A lift lowers the 5 kg payload of an unmanned aircraft. One bracket at its top and one at its foot hold the guides and the screw. I want a single design for both, 300 a year.

The datum is the lead screw's axis. Two 8 mm guide rods stand 62 mm to either side. The screw runs in a 625 bearing (16 mm outside, 5 wide). At the top only, a gear motor hangs 26 mm to one side: a 7 mm spigot and two M3 screws 17 mm apart, in line with the rods. A plywood frame's face lies 15 mm behind the axis, and takes two M4 bolts, 44 mm to either side.

The payload passes 15 mm ahead of the axis. The launch at 16.8 g presses the worse bracket against the frame with about 650 N. The screw pushes with up to 260 N along its axis.

Rods, screw and motor must stay parallel and at their distances, or the lift binds. So all their holes are milled in one set-up, from flat 6061 bar.

The bracket is 10 mm thick. The bearing's seat takes 5 of that, and the other 5 form a floor with a 13 mm hole, which holds the outer ring by a 1.5 mm shoulder against the screw's push. Round the seat 5 mm of wall remain, so the front reaches 13 mm at the middle and leaves 2 to the passing payload. Toward the ends it draws back to 10.

The whole rear face lies on the frame, so the launch load goes straight into it and not through the bolts. Those run through the full depth, clear of motor and rods.

The bar ends 10 mm outside the rods. An M3 set screw in each end locks its rod. The foot carries the motor's holes unused, which is the price of having one piece.

CAD program (CadQuery, mm):

```python
"""Lift bracket. About the lead screw; the seat of its 625 bearing opens at z = 0."""

import cadquery as cq

SIDES = (-1, 1)
PRESS = 0.01  # of a bearing in its seat
CLEAR = {2: 2.4, 2.2: 2.5, 2.9: 3.2, 3: 3.4, 4: 4.5, 5: 5.5, 6: 6.6, 8: 9, 10: 10.5}  # screw: its clearance hole
BAY_FRAME = (-8, 5)
LIFT_Y = 12
ROD_X = 62
ROD_D = 8
BRACKET_T = 10
BRACKET_HALF = 72
BRACKET_BOLT_X = 44
PINION_TEETH = 22
WHEEL_TEETH = 30
MOTOR_X = (PINION_TEETH + WHEEL_TEETH) / 2

BRACKET_REAR, BRACKET_FRONT = sum(BAY_FRAME) - LIFT_Y, 10
BRACKET = [(-BRACKET_HALF, BRACKET_REAR), (BRACKET_HALF, BRACKET_REAR), (BRACKET_HALF, BRACKET_FRONT), (34, BRACKET_FRONT), (24, 13),
           (-24, 13), (-34, BRACKET_FRONT), (-BRACKET_HALF, BRACKET_FRONT)]
BRACKET_HOLES = [(MOTOR_X, 0, 7.2), *[(MOTOR_X + s * 8.5, 0, CLEAR[3]) for s in SIDES], (0, 0, 13)]
BRACKET_BORES = [(s * BRACKET_BOLT_X, BRACKET_T / 2) for s in SIDES]

part = (
    cq.Workplane("XY")
    .polyline(BRACKET)
    .close()
    .extrude(BRACKET_T)
    .edges("|Z")
    .filter(lambda e: abs(e.Center().x) < BRACKET_BOLT_X)
    .fillet(10)
    .edges("|Z")
    .edges("<X or >X")
    .edges(">Y")
    .fillet(4)
)

for x, y, d in BRACKET_HOLES + [(s * ROD_X, 0, ROD_D) for s in SIDES]:
    part = part.cut(cq.Workplane("XY").center(x, y).circle(d / 2).extrude(BRACKET_T))

# bearing seat
part = part.cut(cq.Workplane("XY").circle((16 - PRESS) / 2).extrude(5))

# bolts, from the rear
part = part.cut(
    cq.Workplane("XZ", origin=(0, BRACKET_REAR, 0))
    .pushPoints(BRACKET_BORES)
    .circle(CLEAR[4] / 2)
    .extrude(-30)
)

# M3 set screws, from the ends into the rod holes
for s in SIDES:
    part = part.cut(
        cq.Workplane("YZ", origin=(s * BRACKET_HALF, 0, BRACKET_T / 2))
        .circle(3 / 2)
        .extrude(-s * (BRACKET_HALF - ROD_X))
    )

result = part
```
